- Left wall of a model aircraft's body, behind a removable nose. It ties wing, motor mount and battery sleeve together.
- Datum: x left from the middle, y aft, z up from the belly.
- The outer face is at x = 41 as far as y = 58, then runs straight in to x = 24.5 at y = 223.5, where a motor mount 37.5 mm high butts on.
- The finished wing passes through. At the wall it runs from y = 0 to y = 203, with its top at z = 35.6 and a flat underside at z = 12 as far as y = 148. Behind that only its 5 mm upper skin runs on, its underside falling from z = 22 to z = 14.5. It gets smaller towards the tip; no fins, elevons or servos are fitted yet.
- The nose meets the wall at y = 48 on top and y = -4 at the belly, passing ahead of the wing.
- A 5 mm deck fits inside the wall, its underside falling from z = 53.5 at y = 48 to z = 32.5 at the rear. A 5 mm floor lies at z = 0, with tabs 24 mm long at y = 85 and y = 150.
- Loads on this wall: 4.75 N of thrust and 10 N from the battery.
- 200 a year.

The wall is one piece of 5 mm foam board that closes right round the wing. Because the wing shrinks outwards, the wall threads on over the tip, and no joint is needed above or below the opening. The opening leaves 0.25 mm ahead of the leading edge and above it for paper and glue, and 0.15 mm beneath it for the paper.

Behind y = 148 a lower edge that stayed at z = 12 would leave a gap under the wing's upper skin, 55 mm long and 10 mm high, narrowing to 2.5 mm at the rear. So the opening's lower edge steps up at y = 150 and then falls with the skin, from z = 20.1 to z = 12.5. It can't lie closer, since the wall must thread on over the skin's outer end at x = 95, which is about 1.5 mm lower than the skin at the wall. Once the wall is on the wing, hot melt fills the 1.6 to 1.9 mm left under the skin and the 2 mm ahead of the step.

The laser cuts and scores it flat. The 5.7° turn at y = 58 is spread over a 60 mm radius, with the inner paper peeled between the scores so that it doesn't wrinkle.

The top edge stands 5 mm above the deck's underside and so covers the deck's edge. Two notches, 24.2 mm long and 5 mm high, locate the floor. Over them the strip beneath the wing is only 7 mm high. If it took all the thrust alone, it would see 4.75/(7 x 5) = 0.14 MPa.

CAD program (build123d, mm):

```python
"""Left side."""

from functools import cache
from math import radians, tan
from build123d import *

BOARD = 5  # foam core between two kraft papers
PAPER = 0.15
GLUE = 0.1  # glue line, and play of a tab in its slot
HALF_SPAN = 380
WING_Z = 12  # flat underside
LEADING_EDGE = (-0.5, 5)
CREASES = ((24, 17), (44.5, 37), (89, 63))
TRAILING_EDGE = (207, 136.5)
NOSE_CORNER_Z = 24  # where the front facet, drawn on, meets the leading edge
FACET_SLOPES = (22, 6, 0, -8)
FOLD_R = 2 * BOARD  # outside of the leading edge and the creases; the two skins meet there under the paper
CHIN_R = 4  # underside of the leading edge
BALANCE_Y = 32  # 17% of the mean chord; the leading edge's paper ends here under the wing, where the fingertips feel it
UPPER_SKIN_X = 95  # behind the lower skin the upper one ends here, at its lowest; the wall threads on over it
STEP_Y = 150  # clear of the lower skin's rear end; from here back the wall fills the room under the upper skin
TAB_L = 24
BODY_HALF = 41
TAIL_Y = 223.5
TAIL_HALF = 24.5
TAIL_Z = 32.5
TAPER_Y = 58
TAPER_R = 60
JOINT_TOP = (48, 53.5)
JOINT_BOTTOM_Y = -4
JOINT_CURVE = ((45, 47.5, 6), (-7, 38, 22), (-17, 19, 15))
NOSE_OUTLINE = ((-62, 64, 350), (-156, 53.5, 62), (-191, 24, 15), (-161, BOARD, 40))
NOSE_PLAN = ((BODY_HALF, -166, 70), (17, -200, 0))
BELLY_TABS_Y = (85, 150)  # in notches of the sides
INSIDE_HALF = BODY_HALF - BOARD
FAR = 500


def outline(*corners):
    """A face through corners (u, v) or (u, v, radius)."""
    with BuildSketch() as sketch:
        with BuildLine():
            Polyline(*[corner[:2] for corner in corners], close=True)
        make_face()
        for u, v, *radius in corners:
            if radius and radius[0]:
                fillet(sketch.vertices().sort_by_distance((u, v, 0))[0], radius[0])
    return sketch.sketch


def symmetric(*half):
    """A face through these corners and their mirror images."""
    return outline(*half, *[(-x, *rest) for x, *rest in reversed(half)])


def swept(line, x):
    """The y of a spanwise line at station x."""
    return line[0] + (line[1] - line[0]) * x / HALF_SPAN


def wing_corners(x):
    """The upper surface at station x, from the nose corner over the creases to the trailing edge."""
    corners = [Vector(x, swept(LEADING_EDGE, x), NOSE_CORNER_Z)]
    for line, slope in zip((*CREASES, TRAILING_EDGE), FACET_SLOPES):
        y = swept(line, x)
        corners.append(Vector(x, y, corners[-1].Z + (y - corners[-1].Y) * tan(radians(slope))))
    return corners


ROOT, TIP = wing_corners(0), wing_corners(HALF_SPAN)
FACETS = [Plane(a, x_dir=b - a, z_dir=(b - a).cross(c - a)) for a, b, c in zip(ROOT, TIP, ROOT[1:])]


def height_on(plane, x, y):
    return plane.origin.Z - (plane.z_dir.X * (x - plane.origin.X) + plane.z_dir.Y * (y - plane.origin.Y)) / plane.z_dir.Z


def wing_top(x, y):
    return min(height_on(facet, x, y) for facet in FACETS)


def trimmed(faces, region):
    """What lies of these faces within a solid."""
    return [part for face in faces if (common := face & region) for part in common.faces()]


def wing_opening(x, end_x, end_y):
    """The wing's section with its paper and glue line, for a wall at station x that runs on to (end_x, end_y)."""
    nose, *creases, _ = wing_corners(x)
    room = PAPER + GLUE
    under_skin = lambda y: (y, wing_top(UPPER_SKIN_X, y) - BOARD - 2 * GLUE)
    return outline((BALANCE_Y, WING_Z), (BALANCE_Y, WING_Z - PAPER), (nose.Y - room, WING_Z - PAPER, CHIN_R), (nose.Y - room, nose.Z + room, FOLD_R),
                   *[(crease.Y, crease.Z + room) for crease in creases if crease.Y < end_y],
                   (end_y, wing_top(end_x, end_y) + 2 * GLUE), under_skin(end_y), under_skin(STEP_Y), (STEP_Y, WING_Z))


def body_half(y):
    return BODY_HALF + (TAIL_HALF - BODY_HALF) * (y - TAPER_Y) / (TAIL_Y - TAPER_Y)


def body_plan(inset):
    """The fuselage from above, so far inside its walls' outer face."""
    with BuildSketch() as plan:
        add(symmetric((body_half(TAIL_Y + inset), TAIL_Y + inset), (BODY_HALF, TAPER_Y, TAPER_R), *NOSE_PLAN))
        if inset:
            offset(amount=-inset, kind=Kind.INTERSECTION)
    return plan.sketch


@cache
def fuselage_form(inset=0):
    """The outside of the fuselage; with an inset of one board, what lies between its walls."""
    with BuildPart() as form:
        with BuildSketch():
            add(body_plan(inset))
        extrude(amount=100, both=True)
        with BuildSketch(Plane.YZ):
            add(outline((TAIL_Y, BOARD), (TAIL_Y, TAIL_Z), JOINT_TOP, *NOSE_OUTLINE))
            offset(amount=BOARD, kind=Kind.INTERSECTION)
        extrude(amount=100, both=True, mode=Mode.INTERSECT)
    return form.part


def flank():
    return [face for face in fuselage_form().faces() if face.normal_at().X > 0.5]


def joint_side(way):
    """All that lies ahead of (-1) or behind (1) the nose joint, in side view."""
    return outline((JOINT_TOP[0], 100), JOINT_TOP, *JOINT_CURVE, (JOINT_BOTTOM_Y, BOARD), (JOINT_BOTTOM_Y, -10), (way * FAR, -10), (way * FAR, 100))


end_x = body_half(TRAILING_EDGE[0]) - BOARD
with BuildPart() as body:
    with BuildSketch(Plane.YZ):
        add(joint_side(1))
        add(wing_opening(INSIDE_HALF, end_x, swept(TRAILING_EDGE, end_x) + 1), mode=Mode.SUBTRACT)
        with Locations(*[(y, 0) for y in BELLY_TABS_Y]):
            Rectangle(TAB_L + 2 * GLUE, 2 * BOARD, mode=Mode.SUBTRACT)
    extrude(amount=100)
with BuildPart() as side:
    add(Solid.thicken(Shell(trimmed(flank(), body.part)), -BOARD))

result = side.part
```
